The left upper-arm cuff of a support device has a stiff shell that must not be stitched, and this piece holds it against the pad. Angles are from the shell's boss, which faces outward; front is positive.

The shell's outside radius is 56 mm, about a centre 3 mm nearer the boss than the cuff's own. Seen from the cuff's own centre, it reaches 105 degrees each way and is 76 mm high at the boss, 48 at its tips. The boss is 27 mm across where it leaves the shell, 10.5 mm above mid-height, and leans 10 degrees downward as it goes out. The pad behind is 100 mm high, and a binding takes 10 mm along its upper and lower edges. The cuff opens at 135 degrees, with a gap of 6 degrees.

Two closing straps are sewn to this piece and pass on the cuff's load of 50 N. It gets sweaty, rubbed and washed. 100 a year.

If the shell cannot be stitched, it can lie in a pocket. I cut the cover from heavy nylon cloth, 1 mm thick, which resists rubbing and holds the strap seams. Outline and hole are cut with a hot knife, which seals the edges against fraying in the wash. It is shaped over a form.

It is 80 mm high, which fits between the bindings and covers the 76 mm shell. Round the cuff it measures 351 mm, from one side of the opening to the other. That leaves about 24 mm of cloth beyond the shell's front tip, and much more behind the rear one, to sew to the pad.

A 28 mm hole lets the boss through with about 0.5 mm to spare below and, as the boss leans, only 0.1 mm above, where the cloth gives. So the boss also keeps the shell from turning in its pocket. The hole lies 131 mm from the front end and 10.5 mm above the middle, which makes the piece left-handed.

CAD program (build123d, mm):

```python
"""Left cuff cover. The origin is in the middle of its front end; +x is up, and the cloth sets off along +z."""

import functools
import math
from build123d import *

PLY_T = 4
CUFF_X, CUFF_Z, CUFF_LEAN = 73, 8, 10
CUFF_R, CUFF_L, CUFF_GAP, BINDING_W = 45, 100, 3, 10
CUFF_OPENING = 135
SHELL_T, SHELL_OFF = 3, 3  # its outside is off centre toward the boss: 6 thick there, where 50 N gives 6 MPa, and 2 at the tips
SHELL_R = CUFF_R + 2 * PLY_T
CUFF_COVER_W, CUFF_COVER_T, CUFF_COVER_HOLE = CUFF_L - 2 * BINDING_W, 1, 28


def cos(degrees):
    return math.cos(math.radians(degrees))


def tan(degrees):
    return math.tan(math.radians(degrees))


def stride(kind, size, radius=0, skew=0):
    """From the start of one step to its end."""
    if kind == "run":
        return Pos(0, 0, size)
    r = math.copysign(radius, size)
    if kind == "turn":
        return Pos(r, 0, 0) * Rot(0, size, 0) * Pos(-r, 0, 0)
    return Rot(0, -skew, 0) * Pos(r * math.radians(size) * tan(skew), r, 0) * Rot(-size, 0, 0) * Pos(0, -r, 0) * Rot(0, skew, 0)


def walk(steps):
    """From the start of a band to the end of these steps."""
    place = Location()
    for step in steps:
        place *= stride(*step)
    return place


def band(width, thick, steps, corners=(0, 0)):
    """A strip of even width and thickness; corners rounds its first and its last end."""
    half = width / 2
    slants = [0, *(half * tan(step[3]) if len(step) > 3 else 0 for step in steps), 0]
    with BuildPart() as part:
        for k, (kind, size, *bend) in enumerate(steps):
            place = walk(steps[:k])
            before, slant, after = slants[k : k + 3]
            if kind == "run":
                with BuildSketch(Plane(place * Plane.XZ.location)) as face:
                    Polygon((-half, -before), (half, before), (half, size + after), (-half, size - after), align=None)
                    if k == 0 and corners[0]:
                        fillet(face.vertices().sort_by(Axis.Y)[:2], corners[0])
                    if k == len(steps) - 1 and corners[1]:
                        fillet(face.vertices().sort_by(Axis.Y)[-2:], corners[1])
                extrude(amount=thick / 2, both=True)
            elif slant:
                for share in range(5):
                    with BuildSketch(Plane(place * stride(kind, size * share / 4, *bend) * Rot(0, -bend[1], 0))):
                        Rectangle(width / cos(bend[1]), thick)
                loft()
            else:
                r = math.copysign(bend[0], size)
                axis = Axis((r, 0, 0), (0, r, 0)) if kind == "turn" else Axis((0, r, 0), (-r, 0, 0))
                with BuildSketch(Plane(place)):
                    Rectangle(width, thick)
                revolve(axis=axis.located(place), revolution_arc=abs(size))
    return part.part


def ring(radius, degrees):
    """A band round the cuff, with a short flat at each end."""
    return [("run", 1), ("roll", -degrees, radius), ("run", 1)]


CUFF_COVER = ring(SHELL_R + SHELL_T + CUFF_COVER_T / 2, 360 - 2 * CUFF_GAP)
ALONG_Y = Rot(-90, 0, 0)
BOSS_Z = CUFF_Z + (CUFF_X - SHELL_R - SHELL_T - SHELL_OFF) * tan(CUFF_LEAN)  # where the boss leaves the shell
TO_BOSS = [("run", 1), ("roll", CUFF_GAP - CUFF_OPENING, CUFF_COVER[1][2])]


@functools.cache
def make_right_cuff_cover():
    """Sewn to the pad beyond the shell's tips, it makes a pocket for the shell, whose boss comes through it."""
    with BuildPart() as cover:
        add(band(CUFF_COVER_W, CUFF_COVER_T, CUFF_COVER))
        with Locations(walk(TO_BOSS) * Pos(-BOSS_Z, 0, 0) * ALONG_Y):
            Hole(CUFF_COVER_HOLE / 2, SHELL_T + SHELL_OFF)
    return cover.part


result = mirror(make_right_cuff_cover(), Plane.YZ)
```
